Two of these per product, 40 a year, hang a battery block below a motor block inside a dry case; heights count from the case's underside and widths from the middle. Both blocks are 72 mm wide with M4 threads at ±30.5 mm, at heights 162 and 190 on the upper and 34 and 62 on the lower, and a battery 48 mm wide passes through both plates from height 28 to 80, with its terminals and leads reaching about 100. Either plate may have to carry a circuit board on M3 screws at (±20.5, 139) and (±16.5, 181); the lid's underside is at 200, the lower block starts at 20, and hauling puts 21 N on the pair.

The load is tiny, so the plate is shaped by what must pass through it. I cut it by laser from 3 mm acetal sheet, which also insulates the board and the battery's leads.

It is 72 mm wide like the blocks and runs from height 20 to 198, which leaves 2 mm under the lid. A window 50 mm wide, from 27.5 to 102, clears the battery by 1 mm a side and leaves room above it for terminals and leads.

Beside the window two strips of 11 mm remain. At the 4.5 mm screw holes each still has 6.5 mm of width, and 21 N shared by four strips gives about 0.3 MPa. The board's four 3.4 mm holes are cut in every plate, so there is one part for both sides. The corners have a 4 mm radius.

CAD program (build123d, mm):

```python
"""Side plate."""

from build123d import *

CLEAR = {3: 3.4, 4: 4.5}
CHASSIS_D = 72
CRADLE_Z = 20
SIDE_T, SIDE_TOP, SIDE_R = 3, 198, 4
SIDE_SCREW_Y = 30.5
MOUNT_SCREW_Z, CRADLE_SCREW_Z = (162, 190), (34, 62)
SIDE_WINDOW = (50, 27.5, 102)  # width, sill and lintel
BOARD_Z = 157
BOARD_HOLES = [(side * x, y) for x, y in ((20.5, -18), (16.5, 24)) for side in (-1, 1)]
CUT = Mode.SUBTRACT
SIDE_HOLES = [(y, z) for y in (-SIDE_SCREW_Y, SIDE_SCREW_Y) for z in MOUNT_SCREW_Z + CRADLE_SCREW_Z]
SIDE_BOARD_HOLES = [(x, BOARD_Z + y) for x, y in BOARD_HOLES]

wide, sill, lintel = SIDE_WINDOW
with BuildPart() as plate:
    with BuildSketch():
        with Locations((0, (CRADLE_Z + SIDE_TOP) / 2)):
            RectangleRounded(CHASSIS_D, SIDE_TOP - CRADLE_Z, SIDE_R)
        with Locations((0, (sill + lintel) / 2)):
            RectangleRounded(wide, lintel - sill, 1.5, mode=CUT)
        with Locations(*SIDE_HOLES):
            Circle(CLEAR[4] / 2, mode=CUT)
        with Locations(*SIDE_BOARD_HOLES):
            Circle(CLEAR[3] / 2, mode=CUT)
    extrude(amount=SIDE_T)

result = plate.part
```
